A clockwise propeller (seen from above) for a 3.5-inch guarded drone, blowing downward. The drone has two of these, so 4,000 a year plus spares.

It hangs under its motor. Take the motor's seat as z = 0, down negative, in mm. The seat is 10 across. A 1.5 pin stands 3 out of it, and two M2 threads, 3.2 deep, lie 5 apart on either side. Outside the seat the motor's face is 1.2 higher.

The guard's throat is a round bore of 94, and its foot lies at z = -6.4. Nothing may stick out below that, screw heads included. The guard gives a little when it touches a wall, so leave a gap of about 2.

We need 7.9 N at 32,000 rpm, with up to 0.108 N m from the motor. It must survive light knocks, and users change it in the field with one hex key.

Knocks rule out brittle plastics, and the twisted blades suit a mould, so I use polycarbonate in one shot with the hub.

At about 89.5 mm across it clears the guard by just over 2 mm. A short disc needs much blade to give 7.9 N, so there are four blades, up to 15.5 mm wide, flattening from 32° at the root to 17° at the tip. They thin from 2.3 to 1.25 mm; that is thick for the size, so that the melt fills the tips.

The hub is 11 mm across and 5.8 mm high, 0.6 mm above the guard's foot. A recess 1.3 mm deep takes the screw heads flush. That leaves 4.5 mm under them, so M2 x 7 screws enter the threads by 2.5 mm.

The screw holes lie between the blades. There are four, so either pair can be used. The gate is on a small pip at the centre, which fills all blades alike.

CAD program (CadQuery, mm):

```python
"""Propeller CW."""

import math
import cadquery as cq

SIDES = (1, -1)
BUTTON_HEAD = {2: (3.5, 1.3), 2.5: (4.7, 1.4), 3: (5.7, 1.65)}
PILOT_D = 1.5
PILOT_L = 3
PROP_R, BLADES, PROP_SCREW, PROP_HUB_D, PROP_HUB_H, PROP_RECESS = 45, 4, 2.5, 11, 5.8, 1.3
PROP_SCREW_ANGLE, PIP_D = 45, 1.3  # the screws lie between the blades, and the gate on a pip between their heads
BLADE_Z, BLADE_RISE, BLADE_SWEEP = -2.8, 0.6, 0.8  # hub, screws and blades all stay above the foot of the ring
BLADE = [(4, 7, 32, 2.3), (10, 10, 29, 1.9), (16, 13.8, 26, 1.6), (23, 15.5, 23, 1.4), (31, 14.5, 20, 1.3), (39, 11.8, 18, 1.25), (45.5, 8.5, 17, 1.25)]


def turned(profile):
    """A solid of revolution about z from corners (r, z)."""
    return cq.Workplane("XZ").polyline(profile).close().revolve(360, (0, 0, 0), (0, 1, 0))


def cone(z0, r0, z1, r1):
    return turned([(0, z0), (r0, z0), (r1, z1), (0, z1)])


def chord_plane(radius, angle, hand):
    """Across a blade that points along +x: its x axis runs up the chord to the leading edge."""
    bow = math.sin(math.pi * radius / PROP_R)
    return cq.Plane(
        origin=(radius, hand * BLADE_SWEEP * bow, BLADE_Z + BLADE_RISE * bow),
        xDir=(0, hand * math.cos(math.radians(angle)), math.sin(math.radians(angle))),
        normal=(hand, 0, 0),
    )


def blade_section(plane, chord, thickness):
    """Blunt at both edges, thickest a third of the way back and most arched in the middle."""
    shape = [(0.5, 0.5), (0.42, 0.82), (0.17, 1), (-0.15, 0.97), (-0.42, 0.82), (-0.5, 0.6)]
    arch = lambda s: 0.035 * chord * (1 - 4 * s * s)
    back, face = ([(s * chord, arch(s) + way * t * thickness / 2) for s, t in shape] for way in SIDES)
    return (
        cq.Workplane(plane)
        .moveTo(*back[0])
        .spline(back[1:], includeCurrent=True)
        .lineTo(*face[-1])
        .spline(face[-2::-1], includeCurrent=True)
        .close()
        .val()
    )


hand = -1

hub, recess = PROP_HUB_D / 2, PROP_SCREW + BUTTON_HEAD[2][0] / 2 + 0.15

outline = (
    cq.Workplane("XY")
    .workplane(offset=-2 * PROP_HUB_H)
    .polyline([(0, -12), (PROP_R - 9, -12), (PROP_R - 0.9, -4.2), (PROP_R + 0.1, 0), (PROP_R - 0.9, 4.2), (PROP_R - 9, 12), (0, 12)])
    .close()
    .extrude(4 * PROP_HUB_H)
    .edges("|Z").edges(">>X[-2]").fillet(3)
    .edges("|Z").edges(">X").fillet(12)
)
sections = [blade_section(chord_plane(r, angle, hand), chord, thickness) for r, chord, angle, thickness in BLADE]
blade = cq.Workplane(obj=cq.Solid.makeLoft(sections)).intersect(outline)

prop = turned([(0, 0), (hub - 0.1, 0), (hub, BLADE_Z), (hub - 0.05, -PROP_HUB_H), (recess + 0.05, -PROP_HUB_H), (recess, PROP_RECESS - PROP_HUB_H), (0, PROP_RECESS - PROP_HUB_H)])
for k in range(BLADES):
    prop = prop.union(blade.rotate((0, 0, 0), (0, 0, 1), k * 360 / BLADES))

screw = cone(-PROP_HUB_H, 1.04, 0, 1.1).val()
screws = (
    cq.Workplane("XY")
    .polarArray(PROP_SCREW, PROP_SCREW_ANGLE, 360, BLADES)
    .eachpoint(lambda loc: screw.moved(loc))
)
prop = (
    prop
    .union(cone(-PROP_HUB_H, PIP_D / 2, PROP_RECESS - PROP_HUB_H, PIP_D / 2 + 0.03))
    .cut(cone(-PILOT_L - 0.3, PILOT_D / 2 + 0.03, 0, PILOT_D / 2 + 0.06))
    .cut(screws)
)

result = prop
```
